A ball screw in an electric actuator is turned through this pulley, at a third of the speed of an 18-tooth one, by an HTD 5M belt 15 mm wide. The torque is 3.3 N m at most and reverses all day. The datum is the face of a hardened washer, 12 × 18 mm, lying on the screw's shoulder. From there a 12 mm journal stands out 28.3 mm, with a 4 mm key on its first 14 mm, and the belt's centre is at 19.8 mm. An M5 screw in the journal's end draws the pulley against the washer with 6.5 kN, through a second washer 20 mm across. Someone has to hold the pulley from that open end meanwhile. The cavity around it has a radius of 50 mm. Plan for 300 a year.

Three times 18 gives 54 teeth, 84.8 mm over the tips. At 3.3 N m the belt pulls only about 80 N, so aluminium is strong enough and keeps the turning mass down.

The pulley is 28.8 mm long, 0.5 more than the journal, so the end screw clamps the pulley and not the shaft. Its 30 mm hub bears on the hardened washer at about 56 MPa. Directly on the screw's narrow shoulder the same 6.5 kN would press at more than 300 MPa and crush it.

The face is 18 mm wide for the 15 mm belt. The grooves are drilled in an oversize blank, so the drill never breaks out sideways. Then the rim is milled to size and the tips are rounded. Two 6 mm holes on a 56 mm circle take a pin spanner.

CAD program (CadQuery, mm):

```python
"""Screw pulley. z = 0 is its open end, where the end screw's washer sits; the hub meets the hardened washer at z = 28.8."""

import math
import cadquery as cq

LEAD_IN = 0.5
BELT_PITCH = 5
PITCH_LINE = 0.57
LARGE_TEETH = 54
LARGE_OD = round(LARGE_TEETH * BELT_PITCH / math.pi - 2 * PITCH_LINE, 1)
GROOVE_D, GROOVE_DEPTH, TOOTH_R = 3.2, 2.2, 0.5
PULLEY_L = 30
FACE_W = 18
LARGE_HUB_D = 30
HOLDING_D, HOLDING_PCD = 6, 56  # a pin spanner holds the large pulley while its end screw is tightened
JOURNAL_D = 12
SUPPORT_T = 1.2
LARGE_PULLEY_L = PULLEY_L - SUPPORT_T
KEY_W = 4
KEYWAY_TO = 7.8


def groove_pcd(od):
    return od - 2 * GROOVE_DEPTH + GROOVE_D


def toothed(od, teeth):
    """A pulley's rim: round grooves, and rounded tips that let the belt's teeth in."""
    return (
        cq.Sketch()
        .circle(od / 2)
        .parray(groove_pcd(od) / 2, 0, 360, teeth)
        .circle(GROOVE_D / 2, mode="s")
        .reset()
        .vertices()
        .fillet(TOOTH_R)
        .reset()
    )


keyway = cq.Workplane("XY").box(KEYWAY_TO, KEY_W, LARGE_PULLEY_L, centered=(False, True, False))

result = (
    cq.Workplane("XY")
    .placeSketch(toothed(LARGE_OD, LARGE_TEETH))
    .extrude(FACE_W)
    .faces(">Z")
    .workplane(origin=(0, 0, FACE_W))
    .pushPoints([(0, HOLDING_PCD / 2), (0, -HOLDING_PCD / 2)])
    .hole(HOLDING_D)
    .faces(">Z")
    .workplane(origin=(0, 0, FACE_W))
    .circle(LARGE_HUB_D / 2)
    .extrude(LARGE_PULLEY_L - FACE_W)
    .faces(">Z")
    .workplane(origin=(0, 0, LARGE_PULLEY_L))
    .hole(JOURNAL_D)
    .faces(">Z")
    .edges()
    .chamfer(LEAD_IN)
    .cut(keyway)
)
```
